A thin sleeve in a hollow robot wrist is driven from the side by a pinion. The sleeve needs a gear near its rear end. Positions run backward from the front of the gear's seat.

- Seat on the sleeve: 107 mm across, 10 mm long. The sleeve is steel and bored to 96 mm under most of it, for a bearing.
- Pinion: 19 teeth, module 1.5, centre distance 78 mm, face from −0.5 to 10.5 mm. Backlash 0.1 mm.
- Other gears turn at their own speeds, 2 mm ahead of the seat and 2 mm behind it. The gear ahead has a pinion of its own, with the same teeth and centre distance. During assembly it slides along the axis through this gear's teeth, and its 24 mm shank then turns beside them, 66 mm from the sleeve's axis. So nothing may stand beyond 131 mm diameter, and nothing but teeth beyond 124 mm.
- Torque: 91 N m continuous, 190 N m peak, reversing.
- Grease-lubricated.
- Required: 400 a year.

The centre distance gives 85 teeth, 130.5 mm over the tips. With neighbours 2 mm away on both sides there is no room for a flange or screws, so the gear is a plain ring 10 mm wide that grips its seat.

I shrink it on, with 0.025 mm of interference on the radius. Even this closes the bearing bore beneath by about 0.014 mm on the radius, so I take no more. The grip gives about 6 MPa, which at 0.12 friction holds some 130 N m: enough for continuous running, but not for the peak. A 4 mm key takes the rest. On its own the key would see about 440 MPa on its short flanks at peak, so both are needed. Above the keyway 6.5 mm of metal is left below the tooth roots.

Tooth force at peak is 190 / 0.06375 = 3 kN. Tempered 42CrMo4 with induction-hardened teeth suits that. The ring is turned, broached and hobbed, and its bore is ground last.

The part in FreeCAD (millimetres):

```python
"""J5 ring gear. Z runs backward along the sleeve's axis, and the front of the seat is at Z = 138."""

import math
import FreeCAD as App
import Part
from FreeCAD import Vector

SHRUNK = 0.025  # interference on the radius: shrunk-on gears
RING_MODULE = 1.5
RING_TEETH = 85
RING_TIP = RING_MODULE * (RING_TEETH + 2) / 2
RING = (138, 148)
SPUR_BACKLASH = 0.1
SLEEVE_KEY = (4, 4, 9)
RING_SEAT = 53.5


def broken(profile):
    """A profile's points (r, z); a third number chamfers that corner."""
    points = []
    for k, (r, z, *chamfer_size) in enumerate(profile):
        if not chamfer_size:
            points.append((r, z))
            continue
        for other in (profile[k - 1], profile[(k + 1) % len(profile)]):
            share = chamfer_size[0] / math.dist((r, z), other[:2])
            points.append((r + (other[0] - r) * share, z + (other[1] - z) * share))
    return points


def half_section(profile):
    points = [Vector(r, 0, z) for r, z in broken(profile)]
    return Part.Face(Part.makePolygon(points + points[:1]))


def keyway_top(size, seat_r):
    return seat_r + 0.4 * size[1] + 0.3


def keyway(size, seat_r, z0, z1):
    return Part.makeBox(keyway_top(size, seat_r), size[0], z1 - z0, Vector(0, -size[0] / 2, z0))


def tooth_half_angle(module, teeth, radius, backlash):
    """Half the angle that a 20 degree involute tooth spans at this radius, in radians."""
    base = module * teeth / 2 * math.cos(math.radians(20))
    involute = lambda a: math.tan(a) - a
    return (math.pi - backlash / module) / 2 / teeth + involute(math.radians(20)) - involute(math.acos(min(base / radius, 1)))


def spur_teeth(module, teeth, z0, z1, backlash=SPUR_BACKLASH):
    """The toothed prism, a little proud of the blank's tips. A tooth stands on +X."""
    root, tip = module * (teeth / 2 - 1.25), module * (teeth / 2 + 1) + 0.05
    radii = [root, (root + tip) / 2, tip]

    def point(k, hand, r):
        angle = 2 * math.pi * k / teeth + hand * tooth_half_angle(module, teeth, r, backlash)
        return Vector(r * math.cos(angle), r * math.sin(angle), z0)

    arcs = []
    for k in range(teeth):
        arcs.append([point(k, -1, r) for r in radii])
        arcs.append([point(k, 1, r) for r in reversed(radii)])

    edges = []
    for (start, middle, end), following in zip(arcs, arcs[1:] + arcs[:1]):
        edges.append(Part.Arc(start, middle, end).toShape())
        edges.append(Part.LineSegment(end, following[0]).toShape())
    return Part.Face(Part.Wire(edges)).extrude(Vector(0, 0, z1 - z0))


a, b = RING
bore = RING_SEAT - SHRUNK
ring_gear_profile = [(bore, a, 0.3), (RING_TIP, a, 0.5), (RING_TIP, b, 0.5), (bore, b, 0.3)]

gear = half_section(ring_gear_profile).revolve(Vector(0, 0, 0), Vector(0, 0, 1), 360)
gear = gear.cut(keyway(SLEEVE_KEY, RING_SEAT, a - 3, b + 3))
gear = gear.common(spur_teeth(RING_MODULE, RING_TEETH, a - 1, b + 1))

result = gear.removeSplitter()
Part.show(result)
```
